On top of each side pod of an arcade race car sits a long raised cover that should look like a vented engine housing, and riders will step on it as they climb in. It stands on a flat steel carrier, 6.35 mm thick, which is at least 112 mm wide and 434 mm long, and can be welded to it; it may rise up to 70 mm. A foot brings 1200 N straight down on its top, indoors, with wet shoes at times, and 200 covers a year are needed.

The foot decides the gauge. I fold the cover as an arch: a flat top 40 mm wide, two slopes at 44° and two nearly upright walls, 106 mm across at the foot and 56 mm high. Each slope carries 600 N over a sideways span of 31 mm. Taken as held at both bends, with the shoe spread over 100 mm of length, that gives 600 x 31/2 / (100 x t²/6): about 107 MPa in 2.28 mm sheet, and 155 MPa in 1.9 mm, too near the yield of soft DC01. So 2.28 mm it is, laser cut, with four bends and no tooling; the first one is to be tested under load.

For the vented look each slope has five windows, 22 x 14 mm, 48 mm apart. They lie near the middle of the slope, where the bending is least, and leave 26 mm of metal between them. Five slanted slots decorate each wall. Even where the carrier is narrowest, it stands out 3 mm beyond the foot on either side, a ledge for the weld.

Bare, the top would be smooth painted sheet between two slopes, on which a wet shoe can slip. So a strip of gritted anti-slip tape, 25 mm wide and 360 mm long, runs along the middle of the flat top, stuck on once the cover is welded and painted. Between its bends the top is flat for 36 mm, and it is 370 mm long, which leaves the tape at least 5 mm all round. The tape adds about 1 mm to the height of 56 mm, where 70 mm is allowed, and 200 covers take 72 m of it a year.

The model, in CadQuery:

```python
"""Fairing. Riders step on its flat top: once painted, it gets gritted anti-slip tape, 25 x 360, along the middle."""

import math
import cadquery as cq

STIFF = 2.28
SEAM = 0.2  # each flange stands back so far from a welded corner
EY = cq.Vector(0, 1, 0)
HANDS = (-1, 1)  # left, right


def both(half):
    """An outline from its right half; points on the middle line stand once."""
    return [*half, *[(-p[0], *p[1:]) for p in half[::-1] if p[0]]]


def folded(t, rows):
    """Sheet of thickness t inside the facets between successive rows (x, height, rear and front end), bent along each inner row at an inside
    radius of t."""
    runs = [cq.Vector(b[0] - a[0], 0, b[1] - a[1]) for a, b in zip(rows, rows[1:])]
    angles = [0, *[u.getAngle(v) for u, v in zip(runs, runs[1:])], 0]
    backs = [2 * t * math.tan(angle / 2) for angle in angles]

    def ends(k, s):
        """Rear and front end of facet k, at the distance s from its first row."""
        share = s / runs[k].Length
        return [p + (q - p) * share for p, q in zip(rows[k][2:], rows[k + 1][2:])]

    parts = []
    for k, run in enumerate(runs):
        origin = cq.Vector(rows[k][0], 0, rows[k][1])
        start, stop = backs[k], run.Length - backs[k + 1]
        (rear0, front0), (rear1, front1) = ends(k, start), ends(k, stop)
        parts.append(
            cq.Workplane(cq.Plane(origin, run, run.cross(EY)))
            .polyline([(start, rear0), (stop, rear1), (stop, front1), (start, front0)])
            .close()
            .extrude(t)
        )
        if k + 1 < len(runs):
            # the bend is as long as the shorter of its two facets
            rear2, front2 = ends(k + 1, backs[k + 1])
            rear, front = max(rear1, rear2), min(front1, front2)
            parts.append(
                cq.Workplane(cq.Plane(origin + run.normalized() * stop, EY, run))
                .polyline([(rear, 0), (front, 0), (front, t), (rear, t)])
                .close()
                .revolve(math.degrees(angles[k + 1]), (1, 2 * t), (0, 2 * t))
            )
    sheet = parts[0]
    for part in parts[1:]:
        sheet = sheet.union(part)
    return sheet


def slot(a, b, out, width, t):
    """The cutter for a round-ended slot from a to b through a sheet whose normal is out."""
    a, b = cq.Vector(a), cq.Vector(b)
    return (
        cq.Workplane(cq.Plane((a + b) * 0.5, b - a, cq.Vector(out)))
        .slot2D((b - a).Length + width, width)
        .extrude(t + 1, both=True)
    )


FAIRING = ((53, SEAM, -190, 195), (51, 26, -200, 190), (20, 56, -188, 182))  # half width, height, rear and front end

fairing = folded(STIFF, both(FAIRING))
for hand in HANDS:
    for y in range(-85, 120, 48):
        window = cq.Workplane(cq.Plane((hand * 37, y, 39.5), (0, 1, 0), (hand * 30, 0, 31))).box(22, 14, 8)
        fairing = fairing.cut(window)
        fairing = fairing.cut(slot((hand * 52.5, y - 34, 6.5), (hand * 52, y, 13), (hand * 13, 0, 1), 3.5, STIFF))

result = fairing
```
